Under a greased strain wave reducer hangs a small servo motor. This part joins the two and keeps the grease off the motor.

- Datum: the motor's mounting face, height 0.
- Motor: 42 mm across, pilot 22 mm by 2 mm high, four M3 threads on a 32 mm circle, 10 mm shaft, 0.54 kg with its encoder.
- The reducer's gear ring is 60 mm outside and 6.5 mm thick. Its lower face must lie at 15 mm, and it must be centred on the motor.
- The reducer's turning parts reach down to 15 mm too, and their hub on the motor's shaft, 18.8 mm across, down to 10.4 mm.
- Twelve M3 screws on a 54 mm circle come from below, through this part and the ring, into a housing with a skirt that covers the ring's upper 3 mm.
- Seals available: a 10 x 22 x 7 shaft seal and a 46 x 1.2 O-ring.
- Leads pass outside, so stay within 72 mm diameter.
- 150 a year, each robot using one.

One 22 mm bore does two jobs: the motor's pilot fills its lower 2 mm, and the shaft seal is pressed in above. Both are thus centred in one cut. I turn the piece from 6061-T6, 70 mm across.

The gear ring sits at 15 mm, inside a rim that rises 2.5 mm round it. The rim stops 1 mm short of the housing's skirt, so the screws clamp the ring and not the rims. Within 48.4 mm the floor is 1 mm lower, which gives the O-ring its seat.

The motor's screws go in from the grease side, because the motor covers the other. Their heads lie in 4 mm counterbores, clear of the turning parts. These four holes are the one leak path left, so the screws need sealant.

The part in OpenSCAD (millimetres):

```openscad
// Motor flange. The grease pan under the gear: a lip seal in its bore, an O-ring under the circular spline, and sealant on the motor's screws.

$fn = 192;
eps = 0.01;

EDGE = 0.4;              // lead-in on every turned edge
CLEARANCE = [3.4, 6.5];  // M3 hole, counterbore
SINK = 4;                // depth of a counterbore
REDUCER_D = 70;
SPLINE_D = 60;
SPLINE_SCREW_R = 27;
R_PLATE_T = 15;
R_MOTOR_PILOT = 22;
R_MOTOR_SCREW_R = 16;
O_RING = [46, 1.2];
O_RING_SEAT = 1;

O_RING_D = O_RING[0] + 2 * O_RING[1];

floor_z = R_PLATE_T - O_RING_SEAT;
top = R_PLATE_T + 2.5;

// A circle of holes, sunk to a depth from a face at z that looks up.
module holes(r, count, z, d, depth, first = 0) {
    for (k = [0 : count - 1])
        rotate([0, 0, first + k * 360 / count])
            translate([r, 0, z - depth])
                cylinder(d = d, h = depth + eps);
}

// Half section of the flange; its outside corners get a lead-in.
module section() {
    pilot = R_MOTOR_PILOT / 2;
    outer = REDUCER_D / 2;
    spline = SPLINE_D / 2;
    seat = O_RING_D / 2;

    polygon([
        [pilot, EDGE], [pilot + EDGE, 0],
        [outer - EDGE, 0], [outer, EDGE],
        [outer, top - EDGE], [outer - EDGE, top],
        [spline + EDGE, top], [spline, top - EDGE],
        [spline, R_PLATE_T],
        [seat + EDGE, R_PLATE_T], [seat, R_PLATE_T - EDGE],
        [seat, floor_z],
        [pilot + EDGE, floor_z], [pilot, floor_z - EDGE]
    ]);
}

module flange() {
    difference() {
        rotate_extrude() section();

        // spline screws
        holes(SPLINE_SCREW_R, 12, R_PLATE_T, CLEARANCE[0], R_PLATE_T + eps);

        // motor screws, counterbored
        holes(R_MOTOR_SCREW_R, 4, floor_z, CLEARANCE[0], R_PLATE_T, first = 45);
        holes(R_MOTOR_SCREW_R, 4, floor_z, CLEARANCE[1], SINK, first = 45);
    }
}

flange();
```
